We need the horizontal member that edges a row of cabinet doors, one below the doorways and one above, turned over. 120 a year.

Measure x from its middle, y back from the front skin's rear face, z from the doorway's edge into the member. A frame tube 80 high stands behind, its face at y 40, and the member is welded to it over z 0 to 80. The skin is 2 mm sheet, held by M5 screws at x ±355 and ±1065, z 68. Its side returns leave 2,596 between them.

Four doors hang on spring pivots with press-in sleeves, 8 in diameter and 20 long, at x ±65 and ±1134, y 12. A door weighs about 4 kg, is 557 wide and 464 high. There is no access behind the skin once it is on. Indoor workshop, painted with the frame.

The member has to fill 40 mm between skin and frame, take threads from the front and hold pivot sleeves in its edge. A box section of 80 x 40 x 5 in S235 does all three as sawn, and welds straight to the tube behind.

The 5 mm wall gives an M5 screw about six turns, so the skin needs no nuts that nobody could reach. The sleeves press into 8 mm holes in the wall that faces the doorway, and their remaining length stands in the hollow. At 12 mm from the front face, each hole clears the inside of the front wall by 3 mm.

A 4 kg door pulls its upper pivot sideways with about 40 x 0.25 / 0.46 = 22 N, which is little for a pressed sleeve. The length is 2,588 mm, 4 mm short of the skin's return at each end. All holes are drilled in a jig, and the same piece serves above and below.

The part in CadQuery (millimetres):

```python
"""Sill, as it lies below the doorways. The origin is in the middle of the section and z points up to the doorway: the brief's y is this y + 20, and its z is 40 - this z."""

import cadquery as cq

SKIN = 2
TUBE_H = 80
LIGHT, LIGHT_WALL = 40, 5  # depth from front to back, and wall, of the box section
SILL_X = 1294
SILL_SCREW_XS = (-1065, -355, 355, 1065)
SILL_SCREW_DROP = 28
DOOR_GAP = 3
PIVOT_IN = 24
PIVOT_BACK = 14
PIVOT_HOLE = 8
OPENING_X = (38, 1161)


def box_tube(w, h, wall, length):
    outer = cq.Workplane("XY").box(length, w, h).edges("|X").fillet(wall + 2)
    inner = cq.Workplane("XY").box(length, w - 2 * wall, h - 2 * wall).edges("|X").fillet(2)
    return outer.cut(inner)


sill = box_tube(LIGHT, TUBE_H, LIGHT_WALL, 2 * SILL_X)

screws = (
    cq.Workplane("XZ")
    .pushPoints([(x, -SILL_SCREW_DROP) for x in SILL_SCREW_XS])
    .circle(5 / 2)
    .extrude(LIGHT / 2)
)

pivots = (OPENING_X[0] + DOOR_GAP + PIVOT_IN, OPENING_X[1] - DOOR_GAP - PIVOT_IN)
pivot_holes = (
    cq.Workplane("XY")
    .pushPoints([(s * x, PIVOT_BACK - SKIN - LIGHT / 2) for s in (-1, 1) for x in pivots])
    .circle(PIVOT_HOLE / 2)
    .extrude(TUBE_H / 2)
)

result = sill.cut(screws).cut(pivot_holes)
```
